- 2,000 a year, for the rear block of a 60 mm square planetary gearbox, as light as practical.
- Motor at z = 0: pilot 38.1 mm, 1.6 high; four M4 screws from the motor side on a 47.14 mm square. The clamped shaft centres the motor.
- Shaft clamp: sweeps 32.6 mm, z = 3.2 to 12.2. Its screw lies along x at z = 7.7, y = -6.8, and is tightened from -x with a 4 mm hex key.
- Bearing 35 x 47 x 7, z = 13.3 to 20.3: 306 N across; its outer ring stands still and needs 0.5 mm of freedom toward the motor.
- Ring gear body at z = 19: 52 H6 register, 3 deep, sealed by a 50 x 1 O-ring.
- On a 59 mm circle: M4 screws reaching z = 10.5, at 58.5° and every 90°; 4 mm pins reaching z = 13.5, at 119° and 299°.
- 8.5 mm screw heads pass at ±24.75 mm in x and y, above z = 8.
- -10 to 80 °C.

Sawn from 60 mm square 6061-T6 bar and turned from both sides, this block needs no tooling of its own. Grooves, threads and holes follow, then black anodising.

The motor recess is 38.2 mm, 0.1 mm loose, because the shaft does the centring. Ears 7 mm thick leave about 6 mm of M4 thread between countersinks, 1.5 diameters in aluminium. The corners above them are grooved for the passing screw heads.

A 36 mm bore clears the clamp by 1.7 mm a side. An 8.5 mm hole from -x, in line with the clamp screw, lets the key in.

The bearing seat is 47.01 mm, a sliding fit, since a standing ring need not be tight. Its floor at z = 12.7 leaves 0.6 mm behind the ring. The whole seat is cut in one bore. It runs out through the 51.98 mm spigot, whose wall is 1.7 mm at the O-ring's groove. The body screws get 8.5 mm of engagement in blind threads.

The model, in build123d:

```python
"""Motor adapter. Origin: the motor face."""

import math
from build123d import *

SIDE = 60
ADAPTER_H = 19
GROOVE_WALL, GROOVE_R, GROOVE_LIP = 18.5, 5, 1.5  # corner grooves for the heads of the mounting screws
ADAPTER_CORNER_D, ADAPTER_EAR = 77, 7
EDGE = 0.3
LEAD = 0.5
ROOT = 0.4  # radius in turned inside corners
SNUG = 0.01
DRILL_POINT = 140
M4 = 4
M4_PITCH = 0.7
SCREW_CIRCLE, SCREW_ANGLE = 59, 45 + 13.5
BODY_THREAD = 10
BODY_DRILL = 12.5
DOWEL_D = 4
DOWEL_ANGLE, DOWEL_DEPTH = 119, 6  # on the screws' circle; the depth of the pins' holes
MOTOR_SQUARE, MOTOR_SINK = 47.14, 5
MOTOR_PILOT_D, MOTOR_PILOT_DEPTH = 38.2, 2  # the recess is 0.1 loose, so that the clamped shaft centres the motor
ACCESS_D, ACCESS_OFFSET, CLAMP_Z = 8.5, 6.8, 7.7  # the side hole, in line with the clamp screw
REAR_ID, REAR_OD, REAR_W, *_ = REAR_BEARING = (35, 47, 7, 3, 22)  # 6807-2RS
ORING_GROOVE_D = 50.4
ORING_GROOVE_W = 1.3
REGISTER_D = 52
SPIGOT_H = 2.9
SPIGOT_PLAY = 0.02
ADAPTER_BORE, ADAPTER_GAP = 36, 0.6  # the gap behind the rear bearing lets its outer ring float
REAR_PROUD = 0.2
COLLAR_W = 9
COLLAR_GAP = 1.3
REAR_SEAT_D = REAR_OD + SNUG
SPIGOT_D = REGISTER_D - SPIGOT_PLAY
Z_CARRIER = CLAMP_Z + COLLAR_W / 2 + COLLAR_GAP
Z_REAR = Z_CARRIER - REAR_PROUD
ADAPTER_TOP = ADAPTER_H + SPIGOT_H
ADAPTER_FLOOR = Z_REAR - ADAPTER_GAP


def polar(radius, angle):
    return radius * math.cos(math.radians(angle)), radius * math.sin(math.radians(angle))


def point_depth(d, angle=DRILL_POINT):
    return d / 2 / math.tan(math.radians(angle / 2))


SCREW_PLACES = [polar(SCREW_CIRCLE / 2, SCREW_ANGLE + 90 * k) for k in range(4)]
DOWEL_PLACES = [polar(SCREW_CIRCLE / 2, DOWEL_ANGLE + 180 * k) for k in range(2)]
MOTOR_PLACES = [(x * MOTOR_SQUARE / 2, y * MOTOR_SQUARE / 2) for x, y in ((1, 1), (-1, 1), (-1, -1), (1, -1))]


def half_section(*corners):
    """A turned outline through (diameter, z) corners; a third size chamfers the corner, a fourth rounds it."""
    with BuildSketch(Plane.XZ) as section:
        Polygon(*[(d / 2, z) for d, z, *_ in corners], align=None)
        for d, z, *edge in corners:
            if edge:
                corner = section.vertices().sort_by_distance((d / 2, z, 0))[0]
                chamfer(corner, edge[0]) if edge[0] else fillet(corner, edge[1])
    return section.sketch


def grooved_square():
    """The block's square section, with a groove along each corner."""
    with BuildSketch() as section:
        Rectangle(SIDE, SIDE)
        with GridLocations(2 * GROOVE_WALL + SIDE / 2, 2 * GROOVE_WALL + SIDE / 2, 2, 2):
            RectangleRounded(SIDE / 2, SIDE / 2, GROOVE_R, mode=Mode.SUBTRACT)
        fillet([v for v in section.vertices() if max(abs(v.X), abs(v.Y)) > SIDE / 2 - EDGE], GROOVE_LIP)
    return section.sketch


def spigot_section(face, way):
    """A spigot that stands on the joint face at that height, with the O-ring's groove at its root."""
    end, land = face + way * SPIGOT_H, face + way * ORING_GROOVE_W
    return half_section((0, end), (SPIGOT_D, end, EDGE), (SPIGOT_D, land), (ORING_GROOVE_D, land), (ORING_GROOVE_D, face), (0, face))


def dowel_holes(face, way):
    """The two blind holes for the spring pins, drilled from the joint face at that height."""
    floor = face + way * DOWEL_DEPTH
    with BuildPart() as hole:
        revolve(half_section((0, face), (DOWEL_D + 2 * EDGE, face), (DOWEL_D, face + way * EDGE), (DOWEL_D, floor),
                             (0, floor + way * point_depth(DOWEL_D))), Axis.Z)
    return [Pos(x, y) * hole.part for x, y in DOWEL_PLACES]


tap_drill = M4 - M4_PITCH
with BuildPart() as adapter:
    extrude(grooved_square(), amount=ADAPTER_H)
    with BuildSketch():
        Rectangle(SIDE, SIDE)
        Circle(ADAPTER_CORNER_D / 2, mode=Mode.INTERSECT)
    extrude(amount=ADAPTER_EAR)
    revolve(spigot_section(ADAPTER_H, 1), Axis.Z)
    # recess for the motor's pilot, room for the collar, and the seat of the rear bearing
    revolve(half_section((0, 0), (MOTOR_PILOT_D + 2 * EDGE, 0), (MOTOR_PILOT_D, EDGE), (MOTOR_PILOT_D, MOTOR_PILOT_DEPTH),
                         (ADAPTER_BORE, MOTOR_PILOT_DEPTH, EDGE), (ADAPTER_BORE, ADAPTER_FLOOR, EDGE),
                         (REAR_SEAT_D, ADAPTER_FLOOR, 0, ROOT), (REAR_SEAT_D, ADAPTER_TOP - LEAD),
                         (REAR_SEAT_D + 2 * LEAD, ADAPTER_TOP), (0, ADAPTER_TOP)), Axis.Z, mode=Mode.SUBTRACT)
    # blind threads for the body screws
    with Locations(Plane.XY.offset(ADAPTER_H)):
        with Locations(SCREW_PLACES):
            Hole(M4 / 2, BODY_THREAD)
            Hole(tap_drill / 2, BODY_DRILL)
    add(dowel_holes(ADAPTER_H, -1), mode=Mode.SUBTRACT)
    # threads for the motor, countersunk at both ends
    with Locations(Plane.XY.offset(ADAPTER_EAR), Plane.XY.rotated((180, 0, 0))):
        with Locations(MOTOR_PLACES):
            CounterSinkHole(M4 / 2, MOTOR_SINK / 2, ADAPTER_EAR, counter_sink_angle=90)
    # the way to the clamp screw
    with BuildSketch(Plane.YZ):
        with Locations((-ACCESS_OFFSET, CLAMP_Z)):
            Circle(ACCESS_D / 2)
    extrude(amount=-SIDE / 2, mode=Mode.SUBTRACT)

result = adapter.part
```
